- White front cover over the battery and boards of a reception robot. Staff remove it at battery changes; visitors must not be able to.
- Datum: robot's axis at floor level; y back, z up, mm.
- It lies on a skirt with half axes (x, y) of about 202 × 202 at z 172, 151 × 139 at z 345 and 113 × 88 at z 540.
- It hides an opening 168 wide up to z 322, then 98 wide up to z 575.
- The skirt has four sockets, 13.6 across, each with an 8 × 3 magnet whose face lies at (±128, −140, 235) and (±66, −64, 555).
- Locking: M4 inserts facing sideways at (±173, −87, 212), in finger scoops.
- 2 a year.

Staff should lift this cover on and off in one move, so it has no hinge. Four 12 mm pegs drop into the skirt's sockets and carry it, with a magnet in each tip. At each side a tab with a 5.5 mm hole takes one M4 screw, which keeps visitors out.

It follows the skirt at 0.3 mm distance and is 3 mm thick. That double curve, wanted twice a year, points to printing in PA12 and painting. The piece is about 424 mm high and 354 mm wide, so it is printed aslant to fit the bed.

The outline is wide at the foot, narrow in the middle and wider again at the top, overlapping the opening at its sides and top. It is cut straight from the front, so on the flanks the inner rim would run out to a feather edge. A 0.8 mm radius removes that. The peg tips are chamfered to find their sockets.

The part in build123d (millimetres):

```python
"""Apron. It is drawn in its place on the robot, from the robot's axis at floor level, and the result is then turned as it is printed."""

import math
from functools import cache
from build123d import *

UP, DOWN, LEFT, RIGHT, BACK, FRONT = (Vector(v) for v in ((0, 0, 1), (0, 0, -1), (1, 0, 0), (-1, 0, 0), (0, 1, 0), (0, -1, 0)))  # the robot's own sides
WALL, SEAM = 3, 0.3  # printed shells, and the gap between two that are screwed together
WIDE = {3: 4.5, 4: 5.5}  # holes under washers, where a piece is set on the frame
LEAD_IN = 0.5
SKIRT = ((160, 203, 203, 2), (215, 200, 199, 2), (265, 190, 186, 2), (305, 172, 165, 2), (345, 151, 139, 2.1), (395, 136, 120, 2.2),
         (470, 122, 101, 2.3), (540, 113, 88, 2.4), (625, 104, 77, 2.5))
APRON = ((177, 172, 16), (176, 250, 150), (163, 298, 60), (128, 338, 80), (60, 372, 26), (54, 482, 22), (104, 508, 14), (96, 596, 8))  # half outline: x, z, corner radius
APRON_EDGE_R = 0.8  # rounds its inner rim, which runs out at a flat angle on the skirt's flanks
APRON_NEST = (-170, 20.1, -117.2)  # it is printed aslant, to fit the powder bed
PEGS = ((128, -140, 235), (66, -64, 555))  # where the apron's magnets meet the skirt's
PEG_D = 12
MAGNET_D = 8
MAGNET_T = 3
SCOOP_Z = 212
APRON_TAB, APRON_SCREW = (16, -80), (173, -87, SCOOP_Z)  # a tab in each scoop, its height and its end, is screwed to the skirt from the side


def both_sides(half):
    """A whole outline from its right half."""
    return [*half, *((-p[0], *p[1:]) for p in half[::-1] if p[0])]


def rods(points, way, d, length):
    return [Solid.make_cylinder(d / 2, length, Plane(tuple(p), z_dir=way)) for p in points]


def bosses(points, way, d, length, within=None):
    """Round bosses, trimmed to the inside of a curved wall if one is given."""
    add([rod & within if within else rod for rod in rods(points, way, d, length)])


def holes(points, way, d, depth):
    add(rods(points, way, d, depth), mode=Mode.SUBTRACT)


def outline(corners):
    """A polygon from (x, y) or (x, y, corner radius)."""
    turn = sum(a[0] * b[1] - a[1] * b[0] for a, b in zip(corners, [*corners[1:], corners[0]]))
    with BuildSketch() as shape:
        Polygon(*[c[:2] for c in (corners if turn > 0 else corners[::-1])], align=None)
        for c in corners:
            if c[2:] and c[2]:
                fillet(shape.vertices().sort_by_distance((*c[:2], 0))[0], c[2])
    return shape.sketch


def prism(sketch, y0, y1):
    """An outline in x and z, drawn from y0 back to y1."""
    return Solid.extrude(Plane.XZ.offset(-y0) * sketch.face(), (0, y1 - y0, 0))


def oval(a, b, n, x=0, z=0):
    """A full-bodied ellipse: n = 2 is plain, 4 nearly square."""
    rays = [(math.cos(t), math.sin(t)) for t in (math.pi / 2 + k * math.pi / 14 for k in range(28))]
    points = [Vector(x + a * c * r, b * s * r, z) for c, s in rays for r in [(abs(c) ** n + abs(s) ** n) ** (-1 / n)]]
    return Face(Wire([Edge.make_spline(points, periodic=True, parameters=list(range(29)))]))


def evened(rows, count):
    """Rows at even steps, on curves that pass through the given ones and never overshoot them."""
    steps = [math.hypot(b[0] - a[0], max(abs(v - u) for u, v in zip(a[1:4], b[1:4]))) for a, b in zip(rows, rows[1:])]
    rates = [[(v - u) / h for u, v in zip(a, b)] for a, b, h in zip(rows, rows[1:], steps)]
    slopes = [rates[0], *([2 * p * q / (p + q) if p * q > 0 else 0 for p, q in zip(a, b)] for a, b in zip(rates, rates[1:])), rates[-1]]
    out = []
    for i in range(count):
        s, k = i * sum(steps) / (count - 1), 0
        while k < len(steps) - 1 and s > steps[k]:
            s, k = s - steps[k], k + 1
        t, h = s / steps[k], steps[k]
        out.append([(1 + 2 * t) * (1 - t) ** 2 * a + t * (1 - t) ** 2 * h * p + t * t * (3 - 2 * t) * b + t * t * (t - 1) * h * q
                    for a, b, p, q in zip(rows[k], rows[k + 1], slopes[k], slopes[k + 1])])
    return out


@cache
def body(rows, wall=0, domed=False, count=20):
    """A smooth solid through rows, or what lies a wall's thickness inside it. A domed body is closed on top and open below."""
    rows = [r if len(r) == 5 else (r[0], -r[1], *r[1:]) for r in rows]
    inner = []
    for k, (z, x0, x1, b, n) in enumerate(rows):
        below, above = rows[max(k - 1, 0)], rows[min(k + 1, len(rows) - 1)]
        slopes = [(above[i] - below[i]) / (above[0] - below[0]) for i in (1, 2, 3)]
        drop = wall * math.sin(math.atan(-slopes[2])) if domed and slopes[2] < 0 else 0
        d0, d1, db = [wall * (1 if drop else math.hypot(1, s)) for s in slopes]
        inner.append((z - drop - bool(domed and wall and not k), x0 + d0, x1 - d1, b - db, n))
    return Solid.make_loft([oval((x1 - x0) / 2, b, n, (x0 + x1) / 2, z).outer_wire() for z, x0, x1, b, n in evened(inner, count)])


@cache
def make_apron():
    """The service cover over battery and boards: four pegs with magnets carry it, and a screw at each side locks it."""
    pegs = [(s * x, y, z) for s in (-1, 1) for x, y, z in PEGS]
    (seat, screw_y, screw_z), (height, end) = APRON_SCREW, APRON_TAB
    section = outline([(seat, end - 30), (seat + WALL, end - 30), (seat + WALL, end), (seat + 1, end), (seat, end - 1)])
    tab = Pos(0, 0, screw_z - height / 2) * Solid.extrude(section.face(), (0, 0, height))
    with BuildPart() as apron:
        add(body(SKIRT, -SEAM - WALL) & prism(outline(both_sides(APRON)), -300, 0))
        add(body(SKIRT, -SEAM), mode=Mode.SUBTRACT)
        fillet(apron.faces().filter_by(GeomType.BSPLINE).sort_by(Axis.Y)[-1].edges(), APRON_EDGE_R)
        bosses(pegs, FRONT, PEG_D, 60, body(SKIRT, -SEAM - WALL / 2))
        chamfer([e for e in apron.edges().filter_by(GeomType.CIRCLE) if min((e.arc_center - Vector(p)).length for p in pegs) < 0.01], LEAD_IN)
        holes(pegs, FRONT, MAGNET_D + 0.2, MAGNET_T)
        add([side & body(SKIRT, -SEAM - WALL / 2) for side in (tab, tab.mirror(Plane.YZ))])
        for way in (LEFT, RIGHT):
            holes([way * seat + (0, screw_y, screw_z)], way, WIDE[4], WALL)
    with BuildPart() as nested:
        add(Rot(*APRON_NEST) * apron.part)
    return nested.part


result = make_apron()
```
